- Half of the shell behind a nine-way cable plug. Two of them close round the plug and hold its cable, so pull does not reach the crimped wires. Datum: the plug's rear face, z = 0, positive toward its nose.
- Plug: 13.92 square. At its rear a flange stands 0.9 out on two opposite sides, 1.2 thick and 10.92 long, centred on the side. Its latch starts at z 6 and must stay free.
- Cable: 6 mm, in a soft sleeve 7.3 across and 12 long, leaving straight back.
- Nine 0.8 mm cores spread from cable to plug.
- 100 N pull on the cable; dry side of the machine; opened now and then for repair.
- 60,000 a year, for 30,000 motors.

If both halves are the same, one mould serves. Each half therefore takes one M2 screw's head on one side and the other screw's nut on the other, at x ±6. Turned over, head meets nut, and the screws go in from opposite sides.

Grooves in the side walls catch the plug's flanges, which carries the pull into the shell. At the tail the two halves form a 6.8 bore, 0.5 under the sleeve, so the screws beside it squeeze the cable. The sleeve stands out behind and eases the bend.

The half is 9 high over the plug and slopes to 5.5 at the tail, because the cores need less height there. It ends at z 3.5, 2.5 short of the latch. The material is unfilled PA6, tough enough for repeated opening. Walls are about 2 mm, but only 1.0 under the notch at the nose, 1.0 to 1.3 round the screw head's recess, thinnest toward the cable's bore, and 1.2 between the nut and the outer side. The outer sides have 1.5° of draft, and the outer edges are rounded.

The model, in build123d:

```python
"""Backshell half. Two alike close round the plug, so each takes one screw's head and the other's nut."""

from math import hypot
from build123d import *

FINE_DRAFT = 0.7
PLUG_PITCH = 4.14
PLUG_RIM = 1.5
PLUG_FLANGE = (0.9, 1.2)
SHELL_W, SHELL_H, SHELL_TAIL_H, SHELL_DRAFT = 19.4, 9, 5.5, 1.5
SHELL_NOSE, SHELL_SLOPE, SHELL_TAIL, SHELL_BLEND_R, SHELL_EDGE_R = 3.5, (-2, -9), -18.5, 3, 0.6
SHELL_SCREW_X, SHELL_SCREW_Z, SHELL_HEAD_D, SHELL_NUT_AF, SHELL_NOTCH = 6, -14.7, 4.8, 4.1, (12.2, 1.6, 0.9)
SHELL_HEAD_Y, SHELL_NUT_Y, SHELL_WALL, SHELL_CLAMP_Z, SHELL_PLAY = 2.5, 3.6, 1.8, -11, 0.1
BUSH_D = 7.3
BUSH_GRIP = 0.5


def level(z):
    return Plane.XY.offset(z)


def figure(corners, plane=Plane.XY):
    """A closed outline through corners (x, y) or (x, y, radius)."""
    with BuildSketch(plane) as outline:
        Polygon(*[c[:2] for c in corners], align=None)
        for radius in sorted({c[2] for c in corners if len(c) == 3}):
            spots = [c for c in corners if c[2:] == (radius,)]
            fillet([v for v in outline.vertices() if any(hypot(v.X - c[0], v.Y - c[1]) < 1e-6 for c in spots)], radius)
    face = outline.sketch.face()
    return face if face.normal_at().dot(plane.z_dir) > 0 else -face


def drafted(outline, height, angle):
    """The outline raised by height, its walls leaning in by angle (out, if that is negative)."""
    bodies = []
    for face in outline.faces():
        base = Plane(face)
        prism = Solid.extrude(face, base.z_dir * height)
        walls = [f for f in prism.faces() if abs(f.normal_at().dot(base.z_dir)) < 0.5]
        bodies.append(prism.draft(walls, base if height > 0 else base.reverse(), angle))
    return Compound(bodies)


def plug_width(rows):
    return rows * PLUG_PITCH + PLUG_RIM


def shell_plane(y):
    """A plane parallel to the backshell's parting face, with x across and y toward the tail."""
    return Plane((0, y, 0), x_dir=(1, 0, 0), z_dir=(0, 1, 0))


def backshell_skin():
    with BuildPart() as skin:
        with BuildSketch(shell_plane(0)) as outline:
            with Locations((0, -SHELL_NOSE)):
                RectangleRounded(SHELL_W, SHELL_NOSE - SHELL_TAIL, 1, align=(Align.CENTER, Align.MIN))
        add(drafted(outline.sketch, SHELL_H, SHELL_DRAFT))
        slope = [(SHELL_H, SHELL_SLOPE[0]), (SHELL_TAIL_H, SHELL_SLOPE[1]), (SHELL_TAIL_H, SHELL_TAIL), (SHELL_H, SHELL_TAIL)]
        extrude(figure(slope, Plane.YZ), SHELL_W, both=True, mode=Mode.SUBTRACT)
        fillet(skin.edges().filter_by(Axis.X).filter_by_position(Axis.Z, SHELL_SLOPE[1], SHELL_SLOPE[0]), SHELL_BLEND_R)
        back = [edge for face in skin.faces() if face.normal_at().Y > 0.5 for edge in face.edges()]
        fillet([edge for edge in back if back.count(edge) == 1], SHELL_EDGE_R)
    return skin.part


def backshell_room():
    """Seats of the plug and its flanges, the wire room, and the clamp's bore."""
    half, (out, thick) = plug_width(3) / 2 + SHELL_PLAY, PLUG_FLANGE
    with BuildPart() as room:
        roof = [(0, SHELL_NOSE), (half, SHELL_NOSE), (half, SHELL_SLOPE[0] + 0.3), (SHELL_TAIL_H - SHELL_WALL, SHELL_SLOPE[1] + 0.3),
                (SHELL_TAIL_H - SHELL_WALL, SHELL_CLAMP_Z + 0.1), (0, SHELL_CLAMP_Z)]
        extrude(figure(roof, Plane.YZ), SHELL_W, both=True)
        extrude(figure([(-half - 0.15, 0), (half + 0.15, 0), (half, half), (-half, half)]), SHELL_W, both=True, mode=Mode.INTERSECT)
        with BuildSketch(shell_plane(0)) as grooves:
            with Locations((0, -thick / 2)):
                Rectangle(2 * (half + out), thick + 3 * SHELL_PLAY)
        add(drafted(grooves.sketch, half - 1.4, FINE_DRAFT))
        with BuildSketch(level(SHELL_TAIL)):
            Circle((BUSH_D - BUSH_GRIP) / 2)
            split(bisect_by=Plane.ZX)
        extrude(amount=SHELL_CLAMP_Z - SHELL_TAIL + 0.5)
    return room.part


with BuildPart() as half:
    add(backshell_skin())
    add(backshell_room(), mode=Mode.SUBTRACT)
    with BuildSketch(shell_plane(SHELL_H)):
        with Locations((0, -SHELL_NOSE)):
            RectangleRounded(SHELL_NOTCH[0], 2 * SHELL_NOTCH[1], SHELL_EDGE_R)
    extrude(amount=-SHELL_NOTCH[2], mode=Mode.SUBTRACT)
    with Locations(shell_plane(SHELL_TAIL_H)):
        with Locations((SHELL_SCREW_X, -SHELL_SCREW_Z)):
            CounterBoreHole(2.4 / 2, SHELL_HEAD_D / 2, SHELL_TAIL_H - SHELL_HEAD_Y, SHELL_TAIL_H)
        with Locations((-SHELL_SCREW_X, -SHELL_SCREW_Z)):
            Hole(2.4 / 2, SHELL_TAIL_H)
    with BuildSketch(shell_plane(SHELL_NUT_Y)):
        with Locations((-SHELL_SCREW_X, -SHELL_SCREW_Z)):
            RegularPolygon(SHELL_NUT_AF / 2, 6, major_radius=False)
    extrude(amount=SHELL_TAIL_H, mode=Mode.SUBTRACT)

result = half.part
```
